Needed 200 times a year: a holder for a small electronics box, 202 mm wide and 63 mm high, under the sloping wall of an open hood at sea. Measured from the hood's top edge, its front plane and its centreline, the box's back is 61 mm behind the front with M4 inserts at ±60 mm, 89 and 113 mm down; the wall's inner face slopes at 40° to the front plane, and two M6 screws that already clamp the hood pass it at ±124 mm, 107 mm down and 93 mm back. Connectors leave both ends of the box, a second box 184 mm wide starts 141 mm down, and the load is 0.4 kg plus 33 N of wind.

The box's back is upright and the wall behind it slopes, so the bracket has a flat web for the box, two side cheeks and two ears bent to the wall's 40°. It is laser cut from one 2 mm sheet of aluminium 5052-H32, bent and powder coated. The slanted ears are bent first, then the cheeks.

The ears share the two M6 screws that are there anyway, through 6.6 mm holes, so the wall needs no more holes. Each ear runs 56 mm along the slope, which stops the box from nodding on a single screw per side.

The cheeks' outer faces are 202 mm apart, no wider than the box, so the connectors at its ends stay free. They also pass outside the second box with 7 mm to spare at each side.

The web is 58 mm high and has four 4.5 mm holes. It ends 140 mm down, above the second box.

The model, in FreeCAD:

```python
"""Upper bracket, drawn in its place: X from the hood's centreline, Y down from its top edge, Z back from its front plane. The shell is the hood, and the flank its sloping wall."""

import FreeCAD as App
import Part
from FreeCAD import Vector
from math import cos, radians, sin, sqrt

SHELL_D = 128
WALL = 3.2  # the hood's, formed from 5 mm sheet
FLANK_ANGLE = 40
FLANK_OFF = 6  # from the hood's top edge out to the plane of the flank's outer face
CLEAR = {2.5: 2.7, 3: 3.4, 4: 4.5, 6: 6.6, 12: 12.3}  # clearance holes by thread
SHEET_T = 2
BEND_R = 2
SEAM_BOLT_X, SEAM_BOLT_UP = (124, 228), (50, 125)
UPPER_Y = 101
UPPER_BACK = 61
UPPER_MOUNTS = (120, 24)
BRACKET_X, BRACKET_Y, CHEEK_Y, CHEEK_Z = 101, (82, 140), 147, 109
EAR_X, EAR_UP = 137, (22, 78)


def flank_y(z, inset=0):
    """Y of a shell's flank at depth z, a given distance inside its outer face."""
    return (z * cos(radians(FLANK_ANGLE)) - FLANK_OFF + inset) / sin(radians(FLANK_ANGLE))


def grid(pitch, centre=(0, 0)):
    """The four corners of a hole pattern."""
    return [(centre[0] + i * pitch[0] / 2, centre[1] + j * pitch[1] / 2) for i in (-1, 1) for j in (-1, 1)]


FLANK = App.Placement(Vector(0, flank_y(SHELL_D), SHELL_D), App.Rotation(Vector(1, 0, 0), FLANK_ANGLE))
HALF_T = SHEET_T / 2


def bent_section(line, thickness, radius):
    """The section of a sheet whose middle follows line, three points with a square bend at the second, with its bend radii."""
    start, corner, end = [Vector(x, 0, z) for x, z in line]
    a = (corner - start).normalize()
    b = (end - corner).normalize()
    half = thickness / 2
    centre = corner + (b - a) * (radius + half)
    outer, inner = [
        (centre - b * r, centre + (a - b) * (r / sqrt(2)), centre + a * r) for r in (radius + thickness, radius)
    ]
    corners = [start - b * half, end + a * half, end - a * half, start + b * half]
    return Part.Face(Part.Wire([
        Part.LineSegment(corners[0], outer[0]).toShape(),
        Part.Arc(*outer).toShape(),
        Part.LineSegment(outer[2], corners[1]).toShape(),
        Part.LineSegment(corners[1], corners[2]).toShape(),
        Part.LineSegment(corners[2], inner[2]).toShape(),
        Part.Arc(*inner[::-1]).toShape(),
        Part.LineSegment(inner[0], corners[3]).toShape(),
        Part.LineSegment(corners[3], corners[0]).toShape(),
    ]))


def bent_strip(line, y0, y1, thickness=SHEET_T, radius=BEND_R):
    """That section, drawn in X and Z, from y0 to y1."""
    section = bent_section(line, thickness, radius).translated(Vector(0, y0, 0))
    return section.extrude(Vector(0, y1 - y0, 0))


def on_flank(up, inset):
    """Y and Z of a place on the flank."""
    place = FLANK.multVec(Vector(0, -up, -inset))
    return place.y, place.z


EAR_ROOT = WALL + SHEET_T + BEND_R
CHEEK = [
    *[(y, UPPER_BACK + SHEET_T + BEND_R) for y in BRACKET_Y], (CHEEK_Y, CHEEK_Z),
    on_flank(EAR_UP[0], EAR_ROOT + 2 * SHEET_T), on_flank(EAR_UP[0], EAR_ROOT), on_flank(EAR_UP[1], EAR_ROOT), on_flank(EAR_UP[1], EAR_ROOT + SHEET_T),
]

x, root = BRACKET_X - HALF_T, CHEEK[0][1]
back = bent_strip([(0, UPPER_BACK + HALF_T), (x, UPPER_BACK + HALF_T), (x, root + 0.5)], *BRACKET_Y)

outline = Part.makePolygon([Vector(x - HALF_T, y, z) for y, z in CHEEK + CHEEK[:1]])
cheek = Part.Face(outline).extrude(Vector(SHEET_T, 0, 0))

ear = bent_strip([(x, -EAR_ROOT - 0.5), (x, -WALL - HALF_T), (EAR_X, -WALL - HALF_T)], -EAR_UP[1], -EAR_UP[0])
ear = ear.transformed(FLANK.toMatrix())

down = Vector(0, 0, -1)
seam_hole = Part.makeCylinder(CLEAR[6] / 2, SHEET_T + 1, Vector(SEAM_BOLT_X[0], -SEAM_BOLT_UP[0], -WALL), down)
holes = [seam_hole.transformed(FLANK.toMatrix())]
for hole_x, hole_y in grid(UPPER_MOUNTS, (0, UPPER_Y)):
    if hole_x > 0:
        holes.append(Part.makeCylinder(CLEAR[4] / 2, SHEET_T + 1, Vector(hole_x, hole_y, UPPER_BACK + SHEET_T), down))

half = back.fuse([cheek, ear]).removeSplitter().cut(holes)
part = half.fuse(half.mirror(Vector(0, 0, 0), Vector(1, 0, 0))).removeSplitter()

result = part
Part.show(result)
```
